On top of a robot stand's column sits a narrower post, and something has to close the column's open end between them. That's your part; 200 a year.

Datum is the column's axis at its top face. The column is a 90 mm square slotted profile with 4 mm corner radii. It has four M8 threads on a 40 mm square, 22 mm deep. The post is 70 mm square and stands centrally on your part. Four M8 screws come down through the post and reach 24 mm below its lower face. They clamp everything together, and the robot's weight and a tipping moment of about 115 N m pass through the joint. The column's end is sharp, and hands get near it.

The post leaves a 10 mm ledge all round, with open slots and sawn edges. A flat plate of the column's own outline, 90 mm square with 4 mm corners, covers them.

The plate is clamped between post and column, so it is mainly squeezed. Its thickness also sets how far the screws go in: with 24 mm of reach and 22 mm of thread, anything under 2 mm would let them bottom. At 5 mm they engage 19 mm and stop short of the thread's end.

Four plain 9 mm holes need no second operation, so it is laser-cut from 6061-T6 sheet, tumbled to take off the edges, and anodised.

The model, in CadQuery:

```python
"""Column cap."""

import cadquery as cq

CLEAR = {2: 2.4, 2.5: 2.9, 3: 3.4, 4: 4.5, 5: 5.5, 6: 6.6, 8: 9}
SLOT_PITCH = 40
COLUMN = 90
CAP_T = 5

result = (
    cq.Workplane("XY")
    .rect(COLUMN, COLUMN)
    .extrude(CAP_T)
    .edges("|Z")
    .fillet(4)
    .faces(">Z")
    .workplane(origin=(0, 0, CAP_T))
    .rarray(SLOT_PITCH, SLOT_PITCH, 2, 2)
    .hole(CLEAR[8])
)
```
